- Joins two neighbouring AA cells electrically, at one end of a toy's battery box; up to 0.9 A.
- It lies on the outer face of a 1.4 mm plastic end plate. Datum: midway between two 1.6 mm pegs on that face, at y ±7.8 mm.
- The cells' axes are 7.3 mm below the pegs. Cell ends stop 0.2 to 0.85 mm short of the plate's inner face.
- A window under each peg, 4.1 mm wide, runs from 1.5 to 12.5 mm below it.
- Other contacts' windows begin 2.1 mm above the pegs, their inner edges 11.5 mm apart. Stay clear of them.
- The tray round it is 25.2 mm wide.
- Press each cell with about 3 N. Cells slide in upward, across the contact.
- 50,000 a year.

A single strip can be both conductor and spring: a flat pad 21 mm wide across both pegs, with a leaf 3.8 mm wide going down through each window.

With a cell in place, each leaf rises at 15 degrees to a crest that meets it, then falls back at 35 degrees. A cell therefore finds a ramp whichever way it slides, and the tip stays behind the plate's inner face, where nothing can catch it.

Leaves formed in this pressed shape would touch a cell with almost no force. The die therefore bends each leaf 10 degrees further at its root, to 25 degrees, and the program draws it so; the tip of a free leaf is still 0.2 mm behind the plate's inner face. A cell then pushes the crest back by 1.15 mm. The strip bends from the peg on, at about 2.6 N/mm, so that gives 3 N. The shortest cell, whose end lies 0.55 mm further off, gets about half of that.

The crest is about 8.5 mm below the pegs, so two leaves at 3 N try to lever the pad off with 51 N·mm. A heel rests on the plate 4 mm above the pegs and takes this with 13 N; the bare pad, reaching 1.5 mm, would need 34 N and load the pegs twice as much. The heel is 10 mm wide, to pass between the upper windows.

At the leaf's root, 6 x 3 N x 6.6 mm / (3.8 x 0.2²) is about 800 MPa. That calls for hardened spring steel, 0.2 mm thick, stamped in a progressive die and nickel-plated.

CAD program (build123d, mm):

```python
"""Link contact, drawn free, as it is formed; a cell presses its leaves back from 25 degrees to 15.
x is up and z points to the cells. The origin is midway between the pegs, on the pad's outer face; the plate's outer face is at z = 0.2."""

from build123d import *

CELL_Y = 7.8
STRIP_T, STRIP_R, TIP_R, CORNER_R = 0.2, 0.8, 0.4, 0.25  # contact strip
LEAF_W = 3.8  # its window is narrower than a cell's nub
LEAF_ROOT, LEAF_L, TIP_L, LEAF_RISE, TIP_FALL = 1.8, 6.4, 3.8, 25, 50  # a ramp each way, and the tip stays behind the end plate's face
PAD_L = 3
PAD_W = 5.4
LINK_HEEL = (4, 10)
STAKE_HOLE = 1.7


def formed(runs, width):
    """Strip with its underside on z = 0, leaving the origin along +x. runs: a straight length, then a bend (+ is up)."""
    at, way = Vector(0, 0), Vector(1, 0)
    with BuildPart() as part:
        with BuildSketch(Plane.XZ):
            for length, angle in runs:
                up = way.rotate(Axis.Z, 90)
                Polygon(at, at + way * length, at + way * length + up * STRIP_T, at + up * STRIP_T, align=None)
                at += way * length
                if angle:
                    centre = at + up * (STRIP_R + STRIP_T if angle > 0 else -STRIP_R)
                    swung = lambda p, a: centre + (p - centre).rotate(Axis.Z, a)
                    with BuildLine():
                        arcs = [ThreePointArc(p, swung(p, angle / 2), swung(p, angle)) for p in (at, at + up * STRIP_T)]
                        Line(arcs[0] @ 0, arcs[1] @ 0)
                        Line(arcs[0] @ 1, arcs[1] @ 1)
                    make_face()
                    at, way = swung(at, angle), way.rotate(Axis.Z, angle)
        extrude(amount=width / 2, both=True)
        fillet([e for e in part.edges() if abs(e.length - STRIP_T) < 0.001 and (Vector(e.center().X, e.center().Z) - at).length < STRIP_T], TIP_R)
    return part.part


LEAF = [(LEAF_ROOT, LEAF_RISE), (LEAF_L, -TIP_FALL), (TIP_L, 0)]
LINK_W = 2 * CELL_Y + PAD_W
LINK_CONTACT = [(PAD_L / 2, LINK_W / 2), (PAD_L / 2, LINK_HEEL[1] / 2), (LINK_HEEL[0], LINK_HEEL[1] / 2)], (-CELL_Y, CELL_Y), (-1,)


def cell_contact(edge, leaves, ways):
    """A flat pad with a hole for a peg at the root of each leaf; the two pegs keep it from turning."""
    half = [(-PAD_L / 2, edge[0][1]), *edge]
    with BuildPart() as contact:
        with BuildSketch() as pad:
            Polygon(*[(x, -y) for x, y in half], *reversed(half), align=None)
            with Locations(*[(way * LEAF_ROOT / 2, y) for y in leaves for way in ways]):
                Rectangle(LEAF_ROOT, LEAF_W)
            fillet([v for v in pad.vertices() if abs(abs(v.X) - LEAF_ROOT) > 0.01], CORNER_R)
        extrude(amount=STRIP_T)
        with Locations(*[Location((0, y), 90 - 90 * way) for y in leaves for way in ways]):
            add(formed(LEAF, LEAF_W))
        with Locations(*[(0, y) for y in leaves]):
            Hole(STAKE_HOLE / 2)
    return contact.part


result = cell_contact(*LINK_CONTACT)
```
